Pull-up handles of plain 25 mm steel rod are too smooth for sweaty hands. This piece gives the rod a rough band for one hand, and four are used on each rack, 2,000 a year. Two sit on a 144 mm straight at a handle's free end and must stop 10 mm short of the tip. The other two sit on a longer straight and are slid on from the opposite end, before the handle is mounted. A user of 1.5 kN may hang by one hand and swing, and the band may neither turn nor creep. Hands want 25 to 36 mm of thickness. The handle is powder coated afterwards.

A rubber sleeve would rely on friction and could creep under a hanging user. A steel sleeve can be welded to the rod, so it can neither turn nor slide. I make it of S235, which welds readily, and knurl the outside.

The bore is 25.4 mm, which slides over 25 mm rod with 0.4 mm to spare. The outside is 28 mm, inside the range that hands want, and leaves a wall of 1.3 mm. That is enough, since the rod carries the bending and the band only passes on the grip.

A smooth band would be as slippery in a sweaty hand as the bare rod, so the outside gets a diamond knurl of 1 mm pitch and 0.5 mm depth, rolled with the tube on a mandrel. That leaves 0.8 mm of wall under the grooves, and 0.1 mm of powder coat does not fill them. The program calls for the knurl in a note and keeps the solid smooth.

The shorter seat sets the length: 144 mm less 10 mm at the tip leaves 134 mm. At 130 mm the band stays 4 mm clear of the bend and still takes a whole hand. The ends are square, so a small weld runs round each and closes the gap before coating.

The part in CadQuery (millimetres):

```python
"""Short grip.

Roll a diamond knurl over the whole outside, 1 mm pitch and 0.5 mm deep,
with the tube on a mandrel. The solid is left smooth.
"""

import cadquery as cq

SHORT_GRIP = 130
GRIP_D, GRIP_BORE = 28, 25.4

length = SHORT_GRIP

result = (
    cq.Workplane("XY")
    .circle(GRIP_D / 2)
    .circle(GRIP_BORE / 2)
    .extrude(-length)
)
```
